A thermal flow meter sends a small, constant share of its gas past a sensor, and this part makes the pressure drop that drives it, at up to 50 standard L/min of clean dry air, nitrogen or argon. It fills a rectangular duct 11.1 wide, 10.05 high and 28 mm long, with pressure taps 7.45 and 19.45 mm from the upstream end, and the flow between those taps must be settled and laminar over the whole range. We need 4,000 a year.

Laminar flow at 50 L/min calls for many narrow passages with little metal between them. One strip of 0.05 mm 316 foil, folded to and fro at 0.55 mm pitch, gives 21 walls and 20 slits of 0.5 × 9.95 mm. Folding makes them all from one piece, which fills the duct at 11.05 × 10 mm.

About 1.0 g/s of air through 99.5 mm² gives Re = 1.0 g/s × 0.95 mm ÷ (99.5 mm² × 1.8e-5 Pa·s) ≈ 530, far below turbulence. The flow settles within 0.011 × 530 × 0.95 ≈ 6 mm, before the first tap at 7.45.

Between the taps the drop is 12 × 1.82e-5 × 8.4 × 0.012 ÷ 0.0005² ≈ 88 Pa at room pressure. Since it is laminar, it rises in step with flow.

CAD program (CadQuery, mm):

```python
"""Laminar element. Folded foil, 20 slits of 0.5. At 50 L/min Re is 530 and the flow has settled after 6 mm; both taps lie beyond, 88 Pa apart."""

import cadquery as cq

FOIL_T, FOIL_PITCH, FOIL_H, FOIL_WALLS = 0.05, 0.55, 10, 21
ELEMENT_L = 28
UP = (True, True, False)

walls = (
    cq.Workplane("XY")
    .pushPoints([(k * FOIL_PITCH, ELEMENT_L / 2) for k in range(FOIL_WALLS)])
    .box(FOIL_T, ELEMENT_L, FOIL_H, centered=UP)
)
crests = (
    cq.Workplane("XY")
    .pushPoints([((k - 0.5) * FOIL_PITCH, ELEMENT_L / 2, k % 2 * (FOIL_H - FOIL_T)) for k in range(1, FOIL_WALLS)])
    .box(FOIL_PITCH, ELEMENT_L, FOIL_T, centered=UP)
)
element = walls.union(crests)

result = element
```
